We need a two-blade propeller for a survey drone that lifts while turning anticlockwise, seen from above.

- Thrust: 11 N at 4,650 rpm in hover, 25 N at 7,000 rpm.
- Next rotor's centre: 425 mm away, with a propeller of equal size at the same height.
- Seat: a motor boss 19 mm across. Its top face is the datum; a 4 mm shaft stands 10.5 mm above it.
- Two M3 threads in the boss, 12 mm apart about the centre, 6.5 mm deep.
- A 28 mm cap goes on top. M3 x 12 screws pass its 2 mm floor and the propeller, and need 5 mm of thread.
- The motor's top, 42 mm across, lies 4 mm below the datum. Cooling air rises from holes on its 29 mm circle and must get out.
- Rain, grit, rough handling. 1,500 a year.

At 7,000 rpm a 205 mm blade has a tip speed of 150 m/s, so the hub has to hold the blades against a strong outward pull. I mould it in PA6-GF30 for stiffness and toughness.

The diameter is 410 mm, which leaves 15 mm to the next tips. Chord grows to 35 mm at radius 100 and falls to 11 at the tip. Pitch falls from 15° to 6° over the outer blade, because the outer sections move faster. Thickness tapers from 4.4 to 1.7 mm.

The hub is hollowed from below to save mass and avoid a thick lump, but a solid spar 16 mm wide runs through in line with the blades. Between boss and cap it is 4.5 mm thick, so the screws still get 5.5 mm of thread. A shallow rim centres the cap. The skirt ends 1 mm above the motor's top, and the cooling air leaves through that gap.

The model, in build123d:

```python
"""Propeller CCW. z = 0 is the blades' plane, 1 mm above the boss's top face; only BELL_Z and PROP_Z count from a level 61 mm lower."""

import math
from build123d import *

SHAFT_D = 4
BELL_Z = 45.5
BELL_H = 10.5
BELL_BOSS_D = 19
BELL_BOSS_H = 4
PROP_SCREW_PITCH = 12  # standard propeller seat: 4 mm pilot, two M3 at 12 mm
PROP_Z, HUB_D, HUB_SKIRT, HUB_TOP = 61, 43, 4, 5  # the motor's cooling air leaves under the skirt
HUB_SEAT, HUB_SPAR, HUB_ROUND = 3.5, 16, 1.2  # the hub's solid centre lies in line with the blades
BLADE = [(17, 21, 0, 4.4), (23, 15.5, 3.5, 4.3), (30, 15.5, 8, 3.9), (48, 24, 15, 3.3), (72, 33, 15, 3), (100, 35, 12, 2.6), (130, 31, 9.5, 2.3), (160, 25, 8, 2), (185, 19, 7, 1.8), (205, 11, 6, 1.7)]  # radius, chord, pitch angle, thickness
BOSS_SEAT = BELL_Z + BELL_H + BELL_BOSS_H - PROP_Z
CAP_D = 28


def polar(radius, angle):
    return radius * math.cos(math.radians(angle)), radius * math.sin(math.radians(angle))


def lofted(sections, ruled=False):
    return Solid.make_loft([s.outer_wire() for s in sections], ruled)


def pin(x, y, z0, z1, d, draft=1.0):
    """An upright boss or cored hole, d across at z0; it narrows toward z1 by the draft."""
    tip = d - 2 * abs(z1 - z0) * math.tan(math.radians(draft))
    return Solid.make_cone(d / 2, tip / 2, abs(z1 - z0), Plane((x, y, z0), z_dir=(0, 0, z1 - z0)))


def pad(x, y, z0, z1, width, length, radius=0.0, draft=1.0, turn=0.0):
    """An upright rib or pocket, width x length at z0; it narrows toward z1 by the draft."""
    with BuildPart() as block:
        with BuildSketch(Plane.XY.offset(z0)), Locations((x, y)):
            RectangleRounded(width, length, radius, rotation=turn) if radius else Rectangle(width, length, rotation=turn)
        extrude(amount=abs(z1 - z0), dir=(0, 0, math.copysign(1, z1 - z0)), taper=draft)
    return block.part.solid()


def turned(profile):
    """A solid of revolution about Z from (radius, z) points."""
    return Solid.revolve(Face(Wire.make_polygon([(r, 0, z) for r, z in profile])), 360, Axis.Z)


def aerofoil(radius, chord, pitch, thickness):
    """A blade section across X; the leading edge is toward +y."""
    points = []
    for k in range(20):
        c, s = polar(1, 18 * k + 90)
        depth = thickness * math.copysign(abs(s) ** 0.6, s) * (0.5 + 0.15 * s) * (1 + 0.15 * c)
        points.append(Vector(radius, c * chord / 2, c * chord / 2 * math.tan(math.radians(pitch)) + depth))
    return Face(Wire(Edge.make_spline(points, periodic=True, parameters=list(range(21)))))


def hub_hollow():
    """The pilot over the bell's boss, and a room on each side of the spar that joins the blades"""
    under = -HUB_SKIRT - 1
    with BuildPart() as room:
        add(turned([(11.3, under), (19.5, under), (19.2, 0.6), (15.6, 1.6), (11.6, 1.6)]))
        add(pad(0, 0, under, HUB_SEAT, HUB_D + 1, HUB_SPAR, 0, -1), mode=Mode.SUBTRACT)
    beneath = turned([(11.3, under), (19.5, under), (19.4, BOSS_SEAT - HUB_ROUND), (19.4 - HUB_ROUND, BOSS_SEAT), (11.4 + HUB_ROUND, BOSS_SEAT), (11.4, BOSS_SEAT - HUB_ROUND)])
    return [room.part, beneath, pin(0, 0, BOSS_SEAT, under, BELL_BOSS_D + 0.15, -1)]


hand = 1

r = HUB_D / 2
blade, hollow = lofted([aerofoil(*row) for row in BLADE]), hub_hollow()
blade = blade if hand > 0 else blade.mirror(Plane.XZ)
with BuildPart() as prop:
    with BuildSketch(Plane.XZ):
        Polygon((0, -HUB_SKIRT), (r - 0.08, -HUB_SKIRT), (r, 0), (r - 0.2, 2.6), (CAP_D / 2 + 1.6, HUB_TOP), (CAP_D / 2 + 0.3, HUB_TOP), (CAP_D / 2 + 0.2, HUB_SEAT), (0, HUB_SEAT), align=None)
    revolve(axis=Axis.Z)
    add([blade, blade.rotate(Axis.Z, 180)])
    add(hollow, mode=Mode.SUBTRACT)
    add([pin(x, 0, HUB_SEAT, BOSS_SEAT - 1, d, 0.5) for x, d in ((0, SHAFT_D + 0.15), (PROP_SCREW_PITCH / 2, 3.3), (-PROP_SCREW_PITCH / 2, 3.3))], mode=Mode.SUBTRACT)

result = prop.part
```
